Above the foot of a load-carrying leg frame, a ball joint takes the leg's load. This part joins its stud to the foot and roofs over a circuit board. Datum: the lower joint face, on the stud's axis; x points back.

- Ball stud: M10 thread reaching 14 mm down, with a 17 mm shoulder seated at z = 43 mm. The ball's centre is 53 mm higher.
- Load: 1.4 kN through the ball, leaning up to 25°.
- Below: a frame 82 by 38 mm, from x = -56 to 26, sealed with liquid gasket.
- Two M5 x 60 screws pass down at x = -48.5 and 18.
- Sensor socket: M8 x 1 at x = -30, seated at z = 43, with 12 mm of body below its seat and leads down to the board.
- Mud and water outside.
- 80 a year, for left and right feet.

The leaning load pushes sideways with 1,400 × sin 25° = 590 N. At 53 mm that tips the stud's shoulder with 31 N m and pulls on its thread with about 31 / 0.0085 = 3.7 kN. The roof is therefore 15 mm thick at the stud, tapped right through.

The rest can be light. I mill a closed-topped box from 6061-T6, 43 mm high, and hollow it from below to 3 mm walls. Metal is left round the two screws, so they clamp through solid columns. Under the sensor socket the pocket goes deeper and leaves 7 mm, which lets the socket's 12 mm body come through to its leads.

The outline matches the frame below, 82 by 38 mm with 5 mm corners, so the gasket has an even rim. The inside corners are rounded for an end mill. The shape is symmetrical from side to side and fits either foot. Paint protects the outside.

CAD program (CadQuery, mm):

```python
"""Ankle bracket. Here z = 0 is the ground under the foot, 24 mm below the brief's datum: the lower joint face is at z = 24, the top at 67."""

import cadquery as cq

CLEAR = {3: 3.4, 4: 4.5, 5: 5.5, 6: 6.6, 8: 9, 12: 12.5}
TREAD_T = 6
SOLE_T = 6
SENSOR_Z = TREAD_T + SOLE_T
BRACKET_X, BRACKET_HALF, BASE_T, BRACKET_TOP, BRACKET_SCREWS, PLUG_X = (-56, 26), 19, 12, 67, (-48.5, 18), -30
BRACKET_ROOM = [(x, y) for end, boss, s in ((23, 12, 1), (-53, -42, -1)) for x, y in ((end, -16 * s), (end, -6 * s), (boss, -6 * s), (boss, 6 * s), (end, 6 * s), (end, 16 * s))]

low = SENSOR_Z + BASE_T

room = (
    cq.Workplane("XY", origin=(0, 0, low))
    .polyline(BRACKET_ROOM)
    .close()
    .extrude(BRACKET_TOP - 15 - low)
    .edges("|Z")
    .fillet(4.5)
)
pocket = (
    cq.Workplane("XY", origin=(-28, 0, low))
    .rect(28, 32)
    .extrude(BRACKET_TOP - 7 - low)
    .edges("|Z")
    .fillet(6.5)
)

bracket = (
    cq.Workplane("XY", origin=(sum(BRACKET_X) / 2, 0, low))
    .rect(BRACKET_X[1] - BRACKET_X[0], 2 * BRACKET_HALF)
    .extrude(BRACKET_TOP - low)
    .edges("|Z")
    .fillet(5)
    .cut(room)
    .cut(pocket)
)

bracket = (
    bracket.faces(">Z")
    .workplane(origin=(0, 0, 0))
    .pushPoints([(0, 0)])
    .hole(10, 15)
    .pushPoints([(PLUG_X, 0)])
    .hole(8, 7)  # M8 x 1 sensor socket
    .pushPoints([(x, 0) for x in BRACKET_SCREWS])
    .hole(CLEAR[5])
)

result = bracket
```
